- Function: bolts a robot's wheel gearbox to the side of a steel suspension beam. Datum: the beam's outer face, and the wheel's axis.
- Gearbox: 90 mm square flange lying in the datum plane, with an 80 mm pilot that passes outwards and four M6 threads on a 100 mm circle, 14 deep.
- Beam: 12 mm thick, with four M8 threads centred 85 mm behind the axis, 64 mm apart in height and 28 mm lengthwise.
- A spray guard stands 26 mm outside the datum. Screw heads must clear it.
- Load: 1,055 N on the wheel, whose middle is 60 mm outside the datum. The gearbox can also react 100 N m.
- The wheel must run true to the beam.
- Two per robot, 20 robots a year.

Gearbox and beam meet the same plane, so one flat plate joins them: 94 × 160 × 15 mm in 6061, milled in one set-up. Bore and screw holes are then square to each other and to the face, which keeps the wheel true.

The 80 mm bore centres the gearbox on its pilot. Only 7 mm of plate remain above and below it, but the bolted gearbox flange stiffens that zone. Behind it the full section takes the twist from the wheel's offset: 1,055 × 60 = 63 N m, or about 10 MPa.

Thickness is limited by the guard. Fifteen millimetres plus an 8 mm screw head make 23, of 26 available. With 25 mm screws, 10 mm of thread engage in both gearbox and beam.

The part in CadQuery (millimetres):

```python
"""Drive plate. Carries the gearbox; its tail is screwed to the suspension beam.
Drawn lying down: the beam's outer face is z = 0 and the wheel's axis is z; x is the height, and y points to the rear."""

import cadquery as cq

CLEAR = {3: 3.4, 4: 4.5, 5: 5.5, 6: 6.6, 8: 9, 10: 11, 12: 13}
DRIVE_PLATE = (94, 160, 15)
DRIVE_CORNER = 6
DRIVE_PLATE_Y = 30
DRIVE_SCREWS = (64, 28)
DRIVE_SCREWS_Y = 85
GEARBOX_PILOT = 80
GEARBOX_PCD = 100

height, length, thick = DRIVE_PLATE
plate = (
    cq.Workplane("XY")
    .center(0, DRIVE_PLATE_Y)
    .rect(height, length)
    .extrude(thick)
    .edges("|Z")
    .fillet(DRIVE_CORNER)
    .faces(">Z")
    .workplane(origin=(0, 0, thick))
    .hole(GEARBOX_PILOT)
    .polarArray(GEARBOX_PCD / 2, 45, 360, 4)
    .hole(CLEAR[6])
    .faces(">Z")
    .workplane(origin=(0, DRIVE_SCREWS_Y, thick))
    .rarray(*DRIVE_SCREWS, 2, 2)
    .hole(CLEAR[8])
)

result = plate
```
